- What a rigger presses to release an LED cabinet, with gloves on and often in poor light.
- It fits on an upright steel tongue, 17 mm wide and 3.04 thick, whose top is 24.5 above the catch's slide plane. The tongue has two 3.5 mm holes at ±3.5, 18 above that plane.
- Push: up to 25 N, square to the tongue, over 11 mm of travel.
- Room: the catch's cover reaches 8 above the slide plane. The window round the tab is 66 wide and ends at 31.5. The beam's outer face is 5.5 in front of the tongue, and the tab should stay behind it, safe from knocks.
- It must not rattle, turn or come off.
- Outdoors, sun and rain; 2,000 a year.

A gloved thumb wants a broad face, so the tab is 28.5 wide and 16 high, well over the tongue's 17. It is moulded in red PA6-GF30, which makes the release easy to find. The grade must be UV-stabilised, or the sun fades and chalks it.

The face stands 2.2 mm in front of the tongue, which leaves 3.3 to the beam's outer face. The tab starts 11 above the slide plane, clear of the cover, and ends at 27, inside the window.

A push over the tongue goes straight into the steel, and there the fixing only has to keep the tab on. Two 2.9 mm studs pass through the tongue and are heat staked into heads 5.2 across, wider than the holes. They are moulded straight and long enough to fill those heads. A thumb at the tab's side edge, 5.75 mm beyond the tongue, pries at them: if the nearer stud, 5 mm inside the tongue's edge, took it all, 25 N would pull it with 25 × 5.75 / 5 = 29 N, or 4.4 MPa, which is little for PA6-GF30. A recess 0.8 deep fits round the tongue's edges and stops the tab turning, which two studs only 7 mm apart would do poorly. The lower corners slope in towards the tongue and the upper ones are rounded.

The part in CadQuery (millimetres):

```python
"""Thumb tab. Its origin is on the face that lies on the tongue, level with the slide's underside. Unstaked, the studs are straight."""

import cadquery as cq

SIDES = (-1, 1)
EDGE = 1
SLIDE_T = 3.04
TONGUE_W = 17
TONGUE_H = 24.5
SLIDE_PLAY = 0.3
TAB_W, TAB_H, TAB_T, TAB_R, TAB_SHOULDER, TAB_Z = 28.5, 16, 3, 3, 3.5, 11
TAB_FACE = 2.2
STUD_D = 2.9
STUD_HEAD = 5.2
STUD_HEAD_H = 1.2
STUDS = [(s * 3.5, 18) for s in SIDES]


def symmetric(half):
    """A whole outline from its right half."""
    return [*half, *[(-x, y) for x, y in reversed(half)]]


TAB_OUTLINE = symmetric([(TONGUE_W / 2 + EDGE, TAB_Z), (TAB_W / 2, TAB_Z + TAB_SHOULDER), (TAB_W / 2, TAB_Z + TAB_H)])
staked = True

back = cq.Workplane("XZ").workplane(offset=TAB_FACE - TAB_T)
tab = back.polyline(TAB_OUTLINE).close().extrude(TAB_T).edges("|Y and (<X or >X)").fillet(TAB_R)
recess = (
    back.center(0, TONGUE_H / 2)
    .rect(TONGUE_W + 2 * SLIDE_PLAY, TONGUE_H + 2 * SLIDE_PLAY)
    .extrude(TAB_T - TAB_FACE)
    .edges("|Y")
    .fillet(EDGE)
)

studs = cq.Workplane("XZ").pushPoints(STUDS).circle(STUD_D / 2).extrude(-SLIDE_T)
end = STUD_HEAD if staked else STUD_D
heads = (
    cq.Workplane("XZ")
    .workplane(offset=-SLIDE_T)
    .pushPoints(STUDS)
    .circle(end / 2)
    .extrude(-STUD_HEAD_H * (STUD_HEAD / end) ** 2)
)

result = tab.cut(recess).union(studs).union(heads)
```
